Users lift the slider's motor unit, about 0.6 kg, by its upright motor. Give the motor a cover that is safe to grip and will not slip off; 1,000 a year.

Heights are from the gear case's top, on which the cover stands. The case is round there, 42 mm across. The gearhead is 32 mm in diameter up to 33.4 mm, the motor 30.8 mm up to 72 mm, and the encoder 26 mm up to 87 mm. A plug enters the encoder's header from the side, just above 87 mm, and must be reachable before the top is closed.

The closing cap has a spigot 32.1 mm in diameter and 8 mm long, and must be locked in place. A 3 mm lead is wound round the outside. A 15 mm knob stands 32 mm from the motor's axis.

A tube does the whole job, so the sleeve is turned and bored from 6061 tube. Its 32.2 mm bore slips over the gearhead and takes the cap's spigot.

It is 85 mm long and ends 2 mm below the encoder's top, which leaves the plug free to enter. The outside is 38 mm: with the lead wound on, 2.4 mm remains to the knob.

That gives a wall of 2.9 mm, so 3 mm long M3 set screws reach the gearhead and end flush outside, where the hand holds. Two of them, at 7 and 25 mm, grip the gearhead and carry the 6 N lift. A third, at 81 mm, meets the middle of the cap's spigot.

The outer ends are chamfered 0.3 mm for the hand, and the bore has 0.4 mm lead-ins. A shallow ring groove at 59 mm has broken edges too.

The model, in build123d:

```python
"""Motor sleeve. The hand lifts the motor by it, so both ends and the ring groove have broken edges."""

from build123d import *

X = Vector(1, 0, 0)
Z = Vector(0, 0, 1)
BASE = (Align.CENTER, Align.CENTER, Align.MIN)
LEAD_IN, EDGE = 0.4, 0.3
SLEEVE_D, SLEEVE_BORE, SLEEVE_L, SLEEVE_RING = 38, 32.2, 85, (59, 0.8, 0.3, 0.2)  # ring groove: height, width, depth, break of its edges
SLEEVE_SCREWS = (7, 25)
CAP_SCREW_Z = 81


def place(at, z=Z, x=None):
    """A position whose own z and x axes point as given."""
    return Location(Plane(origin=at, x_dir=x, z_dir=z))


def bore(at, along, d, depth, lead_in=0.0):
    """Cuts a flat-bottomed hole into the open part."""
    with Locations(place(at, along)):
        Cylinder(d / 2, depth, align=BASE, mode=Mode.SUBTRACT)
        if lead_in:
            Cone(d / 2 + lead_in, d / 2, lead_in, align=BASE, mode=Mode.SUBTRACT)


def turned(points):
    """A solid of revolution about z, from its outline as (radius, z)."""
    with BuildPart() as part:
        with BuildSketch(Plane.XZ):
            Polygon(*points, align=None)
        revolve(axis=Axis.Z)
    return part.part


def make_ring(inside, outside, height):
    return turned([(inside / 2, 0), (outside / 2, 0), (outside / 2, height), (inside / 2, height)])


ring_z, ring_w, ring_depth, ring_edge = SLEEVE_RING
with BuildPart() as sleeve:
    Cylinder(SLEEVE_D / 2, SLEEVE_L, align=BASE)
    chamfer(sleeve.edges().filter_by(GeomType.CIRCLE), EDGE)
    with Locations((0, 0, ring_z)):
        add(make_ring(SLEEVE_D - 2 * ring_depth, SLEEVE_D, ring_w), mode=Mode.SUBTRACT)
    chamfer(sleeve.edges(Select.LAST).filter_by(GeomType.CIRCLE).group_by(SortBy.RADIUS)[-1], ring_edge)
    bore((0, 0, 0), Z, SLEEVE_BORE, SLEEVE_L, LEAD_IN)
    bore((0, 0, SLEEVE_L), -Z, SLEEVE_BORE, SLEEVE_L, LEAD_IN)
    for z in (*SLEEVE_SCREWS, CAP_SCREW_Z):
        bore((0, 0, z), X, 3, SLEEVE_D / 2)

result = sleeve.part
```
